- Covers the lamp at an arm's tip on a toy drone, spreads its light and keeps it from slipping out.
- Measured from the collar's end face, outward positive.
- Collar: 6.6 mm outside, bore 5.25, open to −2.3.
- Lamp: 3.0 across with a domed tip at +1.9. Its 3.8 mm flange has its front face at −2.2 and sits on a shoulder behind.
- Glued by hand, with no fixture; no glue should be needed on the lamp itself.
- May strike a step or a table's edge in a fall from 0.8 m.
- 400,000 a year.

The lens has to hold the lamp as well as cover it. A spigot 5.1 mm across goes 2.0 mm into the collar and ends 0.2 mm short of the lamp's flange. The lamp can't leave, yet the lens still seats on its shoulder if the flange is up to 0.2 mm thicker. The bore leaves 0.075 mm all round for glue.

The hollow is 3.1 to 3.2 mm across and clears the lamp's tip by 0.3 mm, with 1.0 mm of plastic in front of it. The cap is 6.8 mm at the shoulder and 6.6 mm in front, so it covers the collar's edge. A shallow ring and eight notches round the rim break up the beam.

Clear PC takes knocks that would crack acrylic. The mould parts at the shoulder, and the core draws spigot and hollow together.

CAD program (build123d, mm):

```python
"""Lamp lens. A clear cap whose spigot is glued into the collar and holds the lamp's flange."""

from build123d import *

WALL = 1.0
COLLAR_R = 3.3
COLLAR_END = 9
LENS_END = 12.2
LAMP_SEAT, COLLAR_BORE = 5.8, 5.25
GLUE_GAP = 0.15


def wedge(rows, at=Location()):
    """A drafted rib or block through rectangles (z, x from, x to, half width in y)."""
    with BuildPart() as body:
        for z, x0, x1, half in rows:
            with BuildSketch(Plane.XY.offset(z)):
                with Locations(((x0 + x1) / 2, 0)):
                    Rectangle(abs(x1 - x0), 2 * half)
        loft(ruled=True)
    return at * body.solid()


r, back, front = (COLLAR_BORE - GLUE_GAP) / 2, LAMP_SEAT + 1.2 - COLLAR_END, LENS_END - COLLAR_END
with BuildPart() as lens:
    with BuildSketch(Plane.XZ):
        Polygon((1.58, back), (r - 0.2, back), (r, back + 0.3), (r, 0), (COLLAR_R + 0.1, 0), (COLLAR_R, front - 0.4), (COLLAR_R - 0.4, front), (2.0, front), (1.7, front - 0.2),
                (1.4, front - 0.2), (0.7, front), (0, front), (0, front - WALL), (0.8, front - WALL - 0.15), (1.55, front - 2), align=None)
    revolve(axis=Axis.Z)
    with PolarLocations(COLLAR_R - 0.3, 8):
        add(wedge([(front - 0.6, -0.3, 1, 0.15), (front + 0.1, -0.7, 1, 0.45)]), mode=Mode.SUBTRACT)  # facets

result = lens.part
```
